Under the stem of a water valve sits a rubber seat washer, pressed upward by a spring. The piece between spring and washer is wanted, 20,000 a year. Take the stem's flat lower end as z = 0.

1. Washer: 12 mm outside, 5 mm bore, 2 mm thick, on a 5 mm spigot. A collar on the stem clamps it at z = 1.7.
2. When shut, a seat ring 8.5 to 10.5 mm across presses it to z = 1.7; the metal round the ring lies at z = 2.5.
3. The rubber must not spread or be crushed as it ages.
4. Spring: 13.5 mm outside, 10.9 mm inside, 21 to 40 N, to be kept central.
5. An M3 × 10 screw enters the stem from below, which is tapped 7.5 mm deep.
6. The chamber is 15 mm in bore, and water must pass round the piece. Up to 8.6 bar and 82 °C.

Rubber that cannot spread keeps its shape, so the washer sits in a close 12 mm recess. The recess is 2.2 mm deep. Its rim stays 0.3 mm below the surrounding metal when the valve is shut; if the rubber creeps that far, metal meets metal and the bite stops at 0.6 mm.

The outside is 13.6 mm, which leaves a 0.8 mm rim and 31 mm² for water in the chamber. Its underside is the spring's seat. A 10.5 mm tail, 2.5 mm long with a chamfered end, centres the coil with 0.2 mm clearance all round.

A 3.2 mm hole passes the screw, which has 3.7 mm of metal under its head and reaches 6.3 mm into the stem. The floor seats on the stem's end, so tightening cannot overcrush the washer.

It is turned from C360 brass bar in two settings and tumbled. Out of sight, it needs no plating.

CAD program (CadQuery, mm):

```python
"""Washer cup. Confines the seat washer and seats the spring. Screwed against the stem's end, it squeezes the washer under the stem's collar"""

import cadquery as cq

WASHER_D = 12
POPPET_D, POPPET_RIM, POPPET_T, POPPET_HOLE, TAIL_D, TAIL_L = 13.6, 2.2, 1.2, 3.2, 10.5, 2.5

cup = (
    cq.Workplane("XY", origin=(0, 0, -POPPET_T))
    .circle(POPPET_D / 2)
    .extrude(POPPET_T + POPPET_RIM)
    .faces("<Z")
    .workplane()
    .circle(TAIL_D / 2)
    .extrude(TAIL_L)
    .faces("<Z")
    .edges()
    .chamfer(0.8)
)

cup = (
    cup.faces(">Z")
    .workplane(origin=(0, 0, 0))
    .cboreHole(POPPET_HOLE, WASHER_D, POPPET_RIM)
)

result = cup
```
